Each of an oven's 14 heating strips, 28,000 a year, needs a layer that keeps its live ribbon, at up to 126 V and 400 °C, off the earthed steel wall and yet lets the heat through, up to 159 × (126 / 110)² = 209 W a strip. The ribbon is pressed flat on it and lies within 62.2 mm across and, measured lengthwise from the first of three studs on the centre line, from −28 to 163; the studs stand at 0, 72 and 144, with weld flanges 6.5 across and 0.8 high, and the ribbon's edge comes within 6.4 of their axes. Stiffeners 82 apart, with weld beads up to 5 wide at their feet, limit the width.

What is asked for is an electrical insulator that survives 400 °C and is thin enough to pass heat. Mica sheet does both; plastics and silicone would not last at the ribbon.

It is 0.5 thick. The strongest strip's ribbon, 2.8 wide and 2.2 m long, is wound round a card, so that half of it lies on this sheet. That half sends about 104 W through the 31 cm² under it, and with a conductivity of about 0.3 W/mK that costs about 34,000 × 0.0005 / 0.3 = 57 K. Twice the thickness would cost twice that and make the ribbon hotter.

The sheet is 210 × 72, which fills the bay between the weld beads. It stands out 4.9 beyond the ribbon on both long sides and more at the ends, so that no current creeps round the edge to the wall. Three holes of 7.2 pass over the studs' weld flanges, so the sheet lies flat on the wall, and still leave 2.8 of mica between hole and ribbon.

A flat piece with three holes suits a steel-rule die, which cuts it at one stroke; 28,000 a year keep such a die busy.

The part in CadQuery (millimetres):

```python
"""Heater backing. Mica between the winding and the oven's wall, which is z = 0. x runs along the strip; the first stud stands at x = -64."""

import cadquery as cq

HEATER_ENDS = (-100, 110)
HEATER_W = 72
MICA = 0.5
STUD_X = (-64, 8, 80)
STUD_HOLE = 7.2
HEATER_STUDS = [(x, 0) for x in STUD_X]  # on the strip's centre line

backing = (
    cq.Workplane("XY")
    .center(sum(HEATER_ENDS) / 2, 0)
    .rect(HEATER_ENDS[1] - HEATER_ENDS[0], HEATER_W)
    .extrude(MICA)
    .edges("|Z")
    .fillet(3)
)
holes = cq.Workplane("XY").pushPoints(HEATER_STUDS).circle(STUD_HOLE / 2).extrude(MICA)

result = backing.cut(holes)
```
